This frame carries a welded polypropylene mesh bag in a pool robot and must hold at least 4 litres; its wet contents weigh up to 50 N and hang from a lift-off cover with a handle, which the owner releases by hand. With X forward from mid-wheelbase and Z up from the floor, it hangs in a deck opening of 203 x 217 mm (X -88.6 to 114.6) whose top is at Z 217, and seats at Z 60 on a rubber lip round an inlet at X 57 to 85, Y ±60, over which a rubber flap is screwed at X 49, Y ±35, Z 84. Behind it a motor housing slopes from X -36, Z 103 to X -54, Z 142; the cover offers 40 mm wide upstands at X 20, Y ±111 with tops at Z 236, and 30,000 baskets a year work in chlorinated water.

The mesh bag is polypropylene, so I mould the frame in PP too: the two weld together, and PP flexes well enough for hooks.

The back slopes from X 2 at the floor to X -88 at the rim, which clears the motor housing and uses the room above it. Inside the 2.5 mm walls there are about 4.6 litres. The windows in sides, front, back and floor open 890 cm² of mesh, with bars of 5 to 6 mm between those of the front and back. Four slides shut on the core to form those of the walls.

The 3 mm rim hangs on the deck. Two sprung hooks, 40 mm wide, catch the cover's upstands by two teeth each, and thumbs spread them. Openings through the rim under the teeth let the mould form them without more slides.

A collar round the inlet stands 24 mm high, so debris settles beside it and the flap can close.

The part in CadQuery (millimetres):

```python
"""Filter basket."""

import math
import cadquery as cq

DRAFT = 0.8
SMALL_SCREW_D = 2.9
PILOT_SHARE = 0.79
RIM_Z = 214
THROAT = (57, 85, 60)
THROAT_Z = 60
DECK_TOP = RIM_Z + 3
BASKET, BASKET_Y, BASKET_WALL = [(-88, DECK_TOP), (2, THROAT_Z), (108, THROAT_Z), (114, DECK_TOP)], 108, 2.5
BASKET_RIM, MESH_ROWS = (BASKET[0][0] - 7, BASKET[3][0] + 7, BASKET_Y + 7, 14), ((69, 135), (141, 207))
HOOK_X, HOOK_Y, HOOK_Z, HOOK_W, HOOK_CATCH, HOOK_TOOTH = 20, BASKET_Y + 4.6, 236, 40, 2.4, 12
COLLAR_Z = 84
FLAP_SCREWS = [(49, -35), (49, 35)]


def oblong(x0, x1, half, radius, z):
    """A rounded rectangle at height z."""
    return (
        cq.Sketch()
        .rect(x1 - x0, 2 * half)
        .vertices()
        .fillet(radius)
        .moved(cq.Location(cq.Vector((x0 + x1) / 2, 0, z)))
    )


def peg(x, y, start, end, d, draft):
    """A round boss or hole, d across at start, that widens down toward end by draft."""
    length = start - end
    root = d / 2 + length * math.tan(math.radians(draft))
    return cq.Solid.makeCone(d / 2, root, length, cq.Vector(x, y, start), cq.Vector(0, 0, -1))


def basket_body(w, top):
    """The hopper, w under its outer face, up to top."""
    def ring(z):
        share = (z - THROAT_Z) / (DECK_TOP - THROAT_Z)
        x0, x1 = (low[0] + (high[0] - low[0]) * share for low, high in ((BASKET[1], BASKET[0]), (BASKET[2], BASKET[3])))
        return oblong(x0 + 1.15 * w, x1 - w, BASKET_Y - 7 * (1 - share) - w, 8 - w, z)
    return cq.Workplane("XY").placeSketch(ring(THROAT_Z + w), ring(top)).loft(ruled=True)


def collar(more):
    x0, x1, half = THROAT
    less = (COLLAR_Z - THROAT_Z) * math.tan(math.radians(1.5))
    return (
        cq.Workplane("XY")
        .placeSketch(
            oblong(x0 - more, x1 + more, half + more, 6 + more, THROAT_Z),
            oblong(x0 - more + less, x1 + more - less, half + more - less, 6 + more, COLLAR_Z),
        )
        .loft(ruled=True)
    )


# A frame for the mesh; it hangs by its rim, with its inlet on the duct's seal
x0, x1, half, radius = BASKET_RIM
rim = (
    cq.Workplane("XY", origin=((x0 + x1) / 2, 0, DECK_TOP))
    .rect(x1 - x0, 2 * half)
    .extrude(3)
    .edges("|Z")
    .fillet(radius)
)
basket = basket_body(0, DECK_TOP + 1).union(rim).cut(basket_body(BASKET_WALL, DECK_TOP + 4))


# Openings for the mesh: those of the sides, the front and the back
def back(z):
    return BASKET[1][0] + (BASKET[0][0] - BASKET[1][0]) * (z - THROAT_Z) / (DECK_TOP - THROAT_Z) + 12


for z0, z1 in MESH_ROWS:
    for a0, a1, b in ((back(z0), back(z1), 40), (45, 45, 99)):
        window = (
            cq.Workplane("XZ")
            .polyline([(a0, z0), (b, z0), (b, z1), (a1, z1)])
            .close()
            .extrude(140, both=True)
            .edges("|Y")
            .fillet(3)
        )
        basket = basket.cut(window)

cells = (
    cq.Workplane("YZ", origin=(0, 0, 138))
    .rarray(62, 72, 3, 2)
    .rect(57, 66)
    .extrude(150, both=True)
    .edges("|X")
    .fillet(3)
)
basket = basket.cut(cells)

for x, y, length, width in ((25, 48.5, 30, 87), (72.5, 81.5, 53, 21)):
    floor = (
        cq.Workplane("XY", origin=(0, 0, THROAT_Z - 1))
        .pushPoints([(x, -y), (x, y)])
        .rect(length, width)
        .extrude(5)
        .edges("|Z")
        .fillet(3)
    )
    basket = basket.cut(floor)

# Two hooks, each with two teeth, hold the cover; thumbs spread them
y, z = HOOK_Y, HOOK_Z + 0.3
tooth = (
    cq.Workplane("YZ", origin=(HOOK_X + HOOK_W / 2 - HOOK_TOOTH, 0, 0))
    .polyline([(y + 1, z), (y - HOOK_CATCH, z), (y - HOOK_CATCH + 0.1, z + 0.8), (y + 1, z + 4)])
    .close()
    .extrude(HOOK_TOOTH - 0.3)
)
blade = (
    cq.Workplane("XY", origin=(HOOK_X, y + 1, DECK_TOP + 1))
    .rect(HOOK_W, 2.2)
    .extrude(z + 4.5 - (DECK_TOP + 1), taper=0.55)
)
hook = blade.union(tooth).union(tooth.mirror("YZ", (HOOK_X, 0, 0)))
basket = basket.union(hook).union(hook.mirror("XZ"))

# The room under the teeth, down through the rim
room = (
    cq.Workplane("YZ", origin=(HOOK_X + HOOK_W / 2 - HOOK_TOOTH - 0.5, 0, 0))
    .polyline([
        (HOOK_Y - HOOK_CATCH - 1.4, DECK_TOP - 2),
        (HOOK_Y + 0.35, DECK_TOP - 2),
        (HOOK_Y + 0.12, HOOK_Z + 0.3),
        (HOOK_Y - HOOK_CATCH - 0.2, HOOK_Z + 0.3),
    ])
    .close()
    .extrude(HOOK_TOOTH + 1)
)
for one in (room, room.mirror("YZ", (HOOK_X, 0, 0))):
    basket = basket.cut(one).cut(one.mirror("XZ"))

# Inlet collar, on which the flap shuts
basket = basket.union(collar(BASKET_WALL))
for x, y in FLAP_SCREWS:
    basket = basket.union(cq.Workplane(obj=peg(x, y, COLLAR_Z, THROAT_Z + 1, 6.4, DRAFT)))
basket = basket.cut(collar(0))
# The cored holes in which the screws form their thread
for x, y in FLAP_SCREWS:
    pilot = peg(x, y, COLLAR_Z, THROAT_Z + 4, round(PILOT_SHARE * SMALL_SCREW_D, 1), -0.55)
    basket = basket.cut(cq.Workplane(obj=pilot))

result = basket
```
